This shaft holds our circuit breaker's trip lever. A button or coil turns it 24° clockwise, seen from the front; the lever must be free by 12°.

Distances run back from the front plate's inner face. Two ball bearings carry it, their inner rings (bore 10, outside 13.8 mm) at −4.5 to 1.5 and 60.5 to 66.5 mm. The lever lies at 34 to 46 mm, pivoted 70 mm to the right. Latched, its flat top presses upward 7.05 mm below the shaft's axis, with its tip 0.15 mm past that axis. Freed, its end sweeps up on a 70.5 mm radius.

The paddle, at −23.5 to −20.5 mm, has a Ø10 hole with two flats 7 mm apart, rising 18° to the right when latched.

The lever presses with 0.3 kN at rest and about 2 kN during closing. Turning may take 0.4 N m. Indoors; 600 a year.

A round shaft with a notch does both jobs: its round side blocks the lever, and the notch lets it through. The lever's push points at the axis, so it resists turning only by friction: 0.3 kN × 7 mm × 0.15 = 0.32 N m on a Ø14 shaft.

The notch is 14 mm long for the 12 mm lever. Its floor lies 1 mm beyond the axis, because the lever's end passes 0.5 mm beyond it. The floor is square to the paddle's flats. Latched, the notch's edge then stands 18° − 8.2° = 9.8° past the line of contact, and about 11° of turn frees the lever.

The edge must stay sharp under sliding load, so the shaft is turned and milled from 16MnCr5, case-hardened and ground.

Ø10 journals fit the bearings. The Ø14 shoulders are chamfered 0.8 mm, so they touch only the inner rings. The front end stops 0.2 mm inside the paddle and is tapped M4, so that a washer clamps the paddle.

The model, in CadQuery:

```python
"""Half moon."""

import cadquery as cq


def layer(start, thickness):
    return start, start + thickness


def thick(span):
    return span[1] - span[0]


def mid(span):
    return (span[0] + span[1]) / 2


FLOAT = 0.2
STUB_TAP = (4, 12)
FRONT_PLATE_Y, REAR_PLATE_Y = layer(35, 5), layer(102, 5)
BAY_Y = (FRONT_PLATE_Y[1], REAR_PLATE_Y[0])
CAM_Y = layer(74, 12)
PADDLE_Y = layer(16.5, 3)
MOON_D = 14
MOON_JOURNAL = 10
MOON_UNDERCUT = 1
MOON_CHAMFER, NOTCH_R = 0.8, 0.5
TRIP_BEARING_FLANGE = (25, 1.5)
TRIP_JOURNAL = (MOON_JOURNAL, TRIP_BEARING_FLANGE[1])
STUB_FLATS = 7  # two flats on the 10 mm front end carry the paddle


def half_moon(start, flats, latch, journal, shoulder, edge=0.5):
    """Release shaft with a notch for its latch. z runs to the rear, and z = 40 is the front plate's inner face.
    Latched, x points to the right and 18 degrees up."""
    front, rear = BAY_Y[0] + shoulder, BAY_Y[1] - shoulder
    end = REAR_PLATE_Y[1] + 1
    r, moon_r = journal / 2, MOON_D / 2

    # A closed (radius, z) outline to revolve
    shaft = (
        cq.Workplane("XZ")
        .polyline([
            (0, start),
            (r - edge, start),
            (r, start + edge),
            (r, front),
            (moon_r - MOON_CHAMFER, front),
            (moon_r, front + MOON_CHAMFER),
            (moon_r, rear - MOON_CHAMFER),
            (moon_r - MOON_CHAMFER, rear),
            (r, rear),
            (r, end - edge),
            (r - edge, end),
            (0, end),
        ])
        .close()
        .revolve(360, (0, 0, 0), (0, 1, 0))
    )

    flat_y = (STUB_FLATS + MOON_D) / 2
    flat_cuts = (
        cq.Workplane("XY", origin=(0, 0, start))
        .pushPoints([(0, -flat_y), (0, flat_y)])
        .rect(MOON_D, MOON_D)
        .extrude(flats[1] - start)
    )

    x, z = (-MOON_UNDERCUT, MOON_D), (latch[0] - 1, latch[1] + 1)
    notch = (
        cq.Workplane("XZ")
        .center(mid(x), mid(z))
        .rect(thick(x), thick(z))
        .extrude(MOON_D, both=True)
        .edges("|Y")
        .fillet(NOTCH_R)
    )
    return shaft.cut(flat_cuts).cut(notch)


start = PADDLE_Y[0] + FLOAT

# Tapping hole up the front end, with the drill's point
diameter, depth = STUB_TAP
tap_hole = (
    cq.Workplane("XZ")
    .polyline([
        (0, start),
        (diameter / 2, start),
        (diameter / 2, start + depth),
        (0, start + depth + 0.3 * diameter),
    ])
    .close()
    .revolve(360, (0, 0, 0), (0, 1, 0))
)

result = half_moon(start, PADDLE_Y, CAM_Y, *TRIP_JOURNAL).cut(tap_hole)
```
